- Screw-in body of the valve that holds up a loaded lift table when the pump stops. It must not let the load sink.
- Datum: the manifold face, z = 0, positive outward.
- Manifold cavity: O-ring cone 20.6 across at the face; thread 3/4-16 UNF, 14 deep; nose bore 12.7 from z = −21 to −31. Oil arrives at the nose and leaves through a ring-shaped room, 17.5 across down to z = −18.2, that narrows from there to the nose bore.
- Head seal: O-ring 16.36 x 2.21, between the body's neck and the cavity's cone.
- Nose seal: O-ring 9.5 x 1.78 with a back-up ring 1.2 thick.
- Ball: 8 mm, lifts 3 mm against a light spring.
- Cap: M10 x 1, thread reaching down to z = −4.5, sealed by a 16 mm bonded ring on the body's outer end.
- Flow 2.9 L/min; held pressure up to 20 MPa.
- Mineral oil, dusty workshop outside.
- Yearly need: 2,000.

A sliding spool would leak past its clearance, so the load rests on a ball and seat. The seat is a 90° cone between 5 and 6 mm, and an 8 mm ball touches it at 8 / √2 = 5.66 mm. At 20 MPa the ball presses there with 20 x 25.1 = 500 N. The body is therefore 42CrMo4, nitrided for a hard surface, and the seat is lapped.

It is turned from 22 mm hexagon bar, which leaves the spanner flats ready made.

The ball runs in an 8.2 bore, which keeps it over its seat. Two 3.5 mm side holes give 19.2 mm², about the same as the 5 mm inlet. They open into the ring-shaped room, so it does not matter at what angle the thread stops.

The nose groove is 9.8 across and 3.7 long. It squeezes the O-ring to 1.45 mm, or 19%, and has room for the back-up ring on the pump side, away from the held pressure.

CAD program (FreeCAD, mm):

```python
"""Check valve body."""

import math
import FreeCAD as App
import Part
from FreeCAD import Vector


class Thread:
    def __init__(self, d, pitch, core):
        self.d, self.pitch, self.core = d, pitch, core


M10F = Thread(10, 1, 9)
UNF = Thread(19.05, 1.588, 17.5)  # 3/4-16
NOSE_D = 12.64
NOSE_END = -28
NOSE_GROOVE_D, NOSE_GROOVE_Z, GROOVE_W, BACKUP_T = 9.8, -26.5, 2.5, 1.2  # for an O-ring and, on its low side, a back-up ring
NOSE_GROOVE_TOP = NOSE_GROOVE_Z + GROOVE_W + BACKUP_T
NECK_D, NECK_L, THREAD_END, VALVE_HEX, VALVE_HEAD = 16.8, 3, -11.5, 22, 8
SEAT_Z, SIDE_PORT_D, SIDE_PORT_Z = -21, 3.5, -17.5
BALL_BORE = 8.2
BALL_INLET, BALL_SEAT = 5, 6  # the seat is a lapped 90 degree cone between these
CHECK_TAP = (14, 16)


def turned(*profile):
    """The solid that a closed list of (diameter, z) gives about the z axis."""
    points = [Vector(d / 2, 0, z) for d, z in profile]
    face = Part.Face(Part.makePolygon(points + points[:1]))
    return face.revolve(Vector(0, 0, 0), Vector(0, 0, 1), 360)


def ring(outer, inner, z0, z1):
    return turned((inner, z0), (outer, z0), (outer, z1), (inner, z1))


def point(d):
    """Height of a 118 degree drill point."""
    return d / 2 * math.tan(math.radians(31))


def tapped(thread, length, depth):
    d, core = thread.d, thread.core
    return turned((0, 0), (d, 0), (d, -length), (core, -length), (core, -depth), (0, -depth - point(core)))


def hexagon(flats, z0, z1):
    r = flats / 2 / math.cos(math.radians(30))
    corners = [Vector(r * math.cos(math.radians(60 * i)), r * math.sin(math.radians(60 * i)), z0) for i in range(6)]
    return Part.Face(Part.makePolygon(corners + corners[:1])).extrude(Vector(0, 0, z1 - z0))


def cartridge_profile():
    """From the nose to the manifold face, without the two seal grooves."""
    return [(NOSE_D - 1, NOSE_END), (NOSE_D, NOSE_END + 0.5), (NOSE_D, THREAD_END), (UNF.d - 2, THREAD_END), (UNF.d, THREAD_END + 1), (UNF.d, 0)]


def cartridge(height):
    shell = hexagon(VALVE_HEX, 0, height)
    shell = shell.common(turned((0, 0), (2 * VALVE_HEX, 0), (VALVE_HEX + 4, height - 2.5), (VALVE_HEX - 1, height), (0, height)))
    shell = shell.fuse(turned((0, NOSE_END), *cartridge_profile(), (0, 0))).removeSplitter()
    shell = shell.cut(ring(UNF.d, NOSE_GROOVE_D, NOSE_GROOVE_Z, NOSE_GROOVE_TOP))
    shell = shell.cut(ring(VALVE_HEX, NECK_D, -NECK_L, 0))
    side_port = Part.makeCylinder(SIDE_PORT_D / 2, UNF.d, Vector(0, -UNF.d / 2, SIDE_PORT_Z), Vector(0, 1, 0))
    return shell.cut(side_port)


def check_seat():
    return [(BALL_INLET, SEAT_Z - (BALL_SEAT - BALL_INLET) / 2), (BALL_SEAT, SEAT_Z)]


body = cartridge(VALVE_HEAD)
body = body.cut(turned((0, NOSE_END), (BALL_INLET, NOSE_END), *check_seat(), (0, SEAT_Z)))
body = body.cut(ring(BALL_BORE, 0, SEAT_Z, VALVE_HEAD))
body = body.cut(tapped(M10F, *CHECK_TAP).translated(Vector(0, 0, VALVE_HEAD)))

result = body.removeSplitter()
Part.show(result)
```
